Two 31 kg batteries stand side by side in a mobile machine and must stay down when the delivery van hits a bump. Design the piece that holds them from above.

The datum is the point midway between them, level with their tops. Each battery is 172 mm wide and 330 mm long, with a 14 mm gap between the two. An M8 tie rod rises through the gap at the datum and stands 23 mm above the tops; a lock nut 9.2 mm high goes on it. Live terminals, 20 mm across, stand 135 mm in front of and behind the datum line, in the middle of each battery's width. Everything goes in through an opening 380 mm wide.

Take a bump that lifts each battery with its own weight, 304 N, at its middle. We build 250 machines a year.

One central rod and two batteries make this a beam pulled down in the middle. A flat bar, laser cut from 6 mm S235, needs no bending or welding.

At 300 mm long it reaches 150 mm to each side, past the battery's middle at 93 mm, and still passes the 380 mm opening. The bump gives 304 N x 93 mm = 28 N m at the rod. There the 40 mm width loses 9 mm to the hole, so the section modulus is 31 x 6² / 6 = 186 mm³ and the stress 152 MPa, against a yield of 235 MPa.

Bar and nut together take 15.2 mm of the rod's 23 mm. The bar's edges stay 105 mm from the terminals while it lies square across the batteries. But it is bare steel: loose in the hand, its 300 mm can bridge the two terminals of one battery, 250 mm apart between their edges, and if the nut slackens it can swing to about 3 mm from a terminal. So the designer of the battery cables is asked for a soft rubber cap on each of the four terminals, 20 mm inside, 2 mm thick and 25 mm deep, with a slit spout that covers the barrel of the cable lug. The caps go on before the bar goes in and stay on until it is out again; each is lifted only while its lug is screwed on or off, with the bar held by its nut. Lying square, the bar leaves 103 mm beside each cap, room enough for spout and cable, and if it swings its corners pass about 1 mm from the caps; should play close that gap, they meet rubber, not live metal. The bar's corners are rounded to 8 mm and its edges tumbled, so that they do not cut the battery cases. It is zinc plated.

The part in OpenSCAD (millimetres):

```openscad
// Battery bar.

$fn = 96;

CLEAR_8 = 9;
BATTERY_BAR = [300, 40, 6];
CORNER_R = 8;
eps = 1;

module rounded_rectangle(size, r) {
    offset(r = r)
        square([size[0] - 2 * r, size[1] - 2 * r], center = true);
}

// Cuts holes through a flat piece that lies on z = 0.
module through(spots, d, thickness) {
    difference() {
        children();
        for (at = spots)
            translate([at[0], at[1], -eps])
                cylinder(d = d, h = thickness + 2 * eps);
    }
}

module bar() {
    through([[0, 0]], CLEAR_8, BATTERY_BAR[2])
        linear_extrude(height = BATTERY_BAR[2])
            rounded_rectangle([BATTERY_BAR[0], BATTERY_BAR[1]], CORNER_R);
}

bar();
```
